Carries the stepper motor of a positioning stage on three posts, with the cable connector beside it. Datum: motor axis; u toward the connector, v up.

- Posts: 5 mm across at (−10.5, 6), (−10.5, −6) and (10.5, −6), each held by an M2.5 cap screw from the motor side, head 2.5 mm high
- Motor: 28 mm square, 113 g, pilot 22 mm across and 1.5 mm high; four M2.5 screws on a 23 mm square reach 5 mm past its face
- A 12 mm coupling turns inside, up to 3 mm short of the motor's face
- Two connector standoffs at u 17.5, v ±11, with M2.5 studs 5 mm long
- The cord, at u 28.8, may pull with 30 N away from the posts
- A 1.8 mm cable must cross to the motor side near u 16.5, v −5.5, and be laid in from the edge
- The stage's mounting surface is 14.3 mm below the axis

We need 600 a year.

Motor and posts are located from opposite faces, so this is a milled plate of 6061-T6, anodised: 28 mm high to follow the motor, with a 7 mm ear for the standoffs.

Depth comes from the screws. Motor screws and studs need 5 mm of thread, and the post screws' heads must disappear. These heads partly overlap the pilot's recess, which is 2 mm deep. Counterbores of 4.5 mm put the head tops level with the recess floor, so the motor's pilot never meets them. With 1 mm seats for the posts on the other face, an 8 mm plate still leaves 2.5 mm under each head.

A 14 mm bore gives the coupling 1 mm all round. The cable's passage is a 4 mm slot open at the ear's edge, so a cable with its ends already fitted can be laid in.

CAD program (CadQuery, mm):

```python
"""Motor plate. z = 0 faces the posts; the ear at the rear carries the connector box."""

import cadquery as cq

CLEAR = {1.6: 1.8, 2: 2.2, 2.5: 2.9}
EDGE = 0.3
FRAME, FRAME_CORNER = 28, 0.9
PLATE_T = 8
PLATE_EAR = 7
POSTS = [(-10.5, 6), (-10.5, -6), (10.5, -6)]  # the fourth corner stays open for the coupling's key
POST_D = 5
POST_SEAT = 1
PLATE_BORE, PLATE_HEAD_D, PLATE_HEAD_DEPTH = 14, 5, 4.5
NOTCH_W, NOTCH_U, NOTCH_V = 4, 16.5, -5.5  # way for the sensor cable
MOTOR_SQUARE = 23
MOTOR_PILOT_D = 22
MOTOR_SEAT = 2
STANDOFFS = [(17.5, 11), (17.5, -11)]
MOTOR_SCREWS = [(i * MOTOR_SQUARE / 2, j * MOTOR_SQUARE / 2) for i in (-1, 1) for j in (-1, 1)]

bottom = cq.Workplane("XY")
top = cq.Workplane("XY", origin=(0, 0, PLATE_T))

# The motor's square with its corners cut, longer to the rear by the ear
plate = (
    cq.Workplane("XY")
    .center(PLATE_EAR / 2, 0)
    .box(FRAME + PLATE_EAR, FRAME, PLATE_T, centered=(True, True, False))
    .edges("|Z")
    .chamfer(FRAME_CORNER)
    .faces("|Z")
    .edges()
    .chamfer(EDGE)
)

# Cable notch, open to the rear
plate = (
    plate.copyWorkplane(bottom)
    .center(NOTCH_U + PLATE_EAR, NOTCH_V)
    .slot2D(2 * PLATE_EAR + NOTCH_W, NOTCH_W)
    .cutBlind(PLATE_T)
)

# Bore and motor pilot
plate = (
    plate.copyWorkplane(top)
    .hole(PLATE_BORE)
    .copyWorkplane(top)
    .circle(MOTOR_PILOT_D / 2)
    .cutBlind(-MOTOR_SEAT)
    .faces(">Z")
    .edges(cq.selectors.RadiusNthSelector(-1))
    .chamfer(EDGE)
)

# Post seats; their rims are the second smallest arcs in the lower face, after the notch
plate = (
    plate.copyWorkplane(bottom)
    .pushPoints(POSTS)
    .circle(POST_D / 2)
    .cutBlind(POST_SEAT)
    .faces("<Z")
    .edges(cq.selectors.RadiusNthSelector(1))
    .chamfer(EDGE)
)

# Screw holes
plate = (
    plate.copyWorkplane(top)
    .pushPoints(POSTS)
    .cboreHole(CLEAR[2.5], PLATE_HEAD_D, PLATE_HEAD_DEPTH)
    .copyWorkplane(top)
    .pushPoints(MOTOR_SCREWS + STANDOFFS)
    .hole(2.5)
)

result = plate
```
